Please design the link that makes a robot finger's middle joint curl when its knuckle bends. It runs inside the finger's first segment, in a tunnel 6.4 mm wide.

Measure from the lower pin, which is fixed to the palm. The upper pin, in the middle segment, is 40.1 mm toward the tip and 3.1 mm toward the palm side. Both are 2 mm pins running in bronze bushes, 3 mm outside and 3 mm long, pressed into your part. The slot at the lower pin is 3.2 mm wide, at the upper one 3.8 mm.

A tension spring of 0.5 mm wire hooks on 7.9 mm toward the tip and 2.7 mm toward the back. It pulls with 6 to 10 N and takes up play.

With 12 N on the fingertip the link is pulled with 194 N. A closed grip could bring an estimated 530 N. Two go in each hand, 400 a year.

A pulled link should be straight, so that the load does not bend it. This one is a strip 2.5 mm wide between eyes 4.6 mm across, 40.2 mm apart.

Flat parts in these numbers suit laser cutting. I use 3 mm 301 stainless sheet, half hard, which leaves 0.2 mm in the narrower slot. The bush seats are then reamed to 3 mm, since a cut edge is too rough for a press fit, and one side gets a lead-in.

The eyes are the weakest place. Their two rims of 0.8 mm give 530 / (2 × 0.8 × 3) = 110 MPa, modest for this steel. The strip itself sees 530 / 7.5 = 71 MPa.

The spring hooks into a small lug beside the strip, so its hole takes nothing from the loaded section. The hole is 1.2 mm, countersunk from both sides so that the wire loop can turn through 3 mm of sheet without riding on a sharp edge.

The part in CadQuery (millimetres):

```python
"""Medium first coupler.

x runs to the finger's back, y to its tip and z through the sheet. The lower pin is at x -1.22, y 5.12.
"""

import math
import cadquery as cq


def polar(radius, angle, about=(0, 0)):
    return about[0] + radius * math.cos(math.radians(angle)), about[1] + radius * math.sin(math.radians(angle))


def up(point, length):
    return point[0], point[1] + length


BUSH_SEAT = 3
LEAD_IN = 0.3
LENGTHS = {"Short": (39, 20, 22), "Medium": (42, 22, 24), "Long": (47, 24, 24)}  # first, middle and end segment
KNUCKLE = (-3.5, 0)
KNUCKLE_STAY, MIDDLE_CURL = polar(5.6, 66, KNUCKLE), polar(5.4, 144)  # the lower pin and, from the middle joint, the upper one
COUPLER_T, COUPLER_W, EYE_R = 3, 2.5, 2.3
SPRING_PIN, SPRING_SPAN, SPRING_EYE_Y = (2.9, -6), 23, 1.5  # the spring's far pin, from the middle joint; how far below that pin the spring's hole lies; the hole's x
SPRING_HOLE, SPRING_SINK, SPRING_LUG_R = 1.2, 3.6, 1.4  # countersunk from both sides for the loop


def tangent_way(start, ra, end, rb):
    """The direction of the line that touches two rounds on their right-hand side."""
    dx, dy = end[0] - start[0], end[1] - start[1]
    return math.degrees(math.atan2(dy, dx) + math.asin((ra - rb) / math.hypot(dx, dy)))


def spring_lug(path, spring_eye):
    (y0, z0), (y1, z1) = path
    low, high = ((y0 + (y1 - y0) * (z - z0) / (z1 - z0), z) for z in (spring_eye[1] - 3.5, spring_eye[1] + 0.8))
    way_in = tangent_way(low, 1, spring_eye, SPRING_LUG_R)
    way_out = tangent_way(spring_eye, SPRING_LUG_R, high, 1)
    return (
        cq.Workplane("XY")
        .moveTo(*low)
        .lineTo(*polar(1, way_in - 90, low))
        .lineTo(*polar(SPRING_LUG_R, way_in - 90, spring_eye))
        .threePointArc(
            polar(SPRING_LUG_R, (way_in + way_out) / 2 - 90, spring_eye),
            polar(SPRING_LUG_R, way_out - 90, spring_eye),
        )
        .lineTo(*polar(1, way_out - 90, high))
        .lineTo(*high)
        .close()
        .extrude(COUPLER_T)
    )


def coupler(path, spring_eye, width=COUPLER_W):
    """A flat link along the path, with an eye at each end, in the plane of the sheet."""
    (xa, ya), (xb, yb) = path
    bar = (
        cq.Workplane("XY")
        .center((xa + xb) / 2, (ya + yb) / 2)
        .slot2D(math.hypot(xb - xa, yb - ya) + width, width, math.degrees(math.atan2(yb - ya, xb - xa)))
        .extrude(COUPLER_T)
    )
    eyes = cq.Workplane("XY").pushPoints(path).circle(EYE_R).extrude(COUPLER_T)
    link = bar.union(eyes).union(spring_lug(path, spring_eye))

    # bush seats, with a lead-in at the top
    link = (
        link.faces(">Z")
        .workplane(origin=(0, 0, 0))
        .pushPoints(path)
        .cskHole(BUSH_SEAT, BUSH_SEAT + 2 * LEAD_IN, 90)
    )
    for side in (">Z", "<Z"):
        link = link.faces(side).workplane(origin=(*spring_eye, 0)).cskHole(SPRING_HOLE, SPRING_SINK, 90)
    return link


def first_coupler_path(length):
    return [KNUCKLE_STAY, up(MIDDLE_CURL, length)]


def spring_eye(length):
    return SPRING_EYE_Y, length + SPRING_PIN[1] - SPRING_SPAN


result = coupler(first_coupler_path(LENGTHS["Medium"][0]), spring_eye(LENGTHS["Medium"][0]))
```
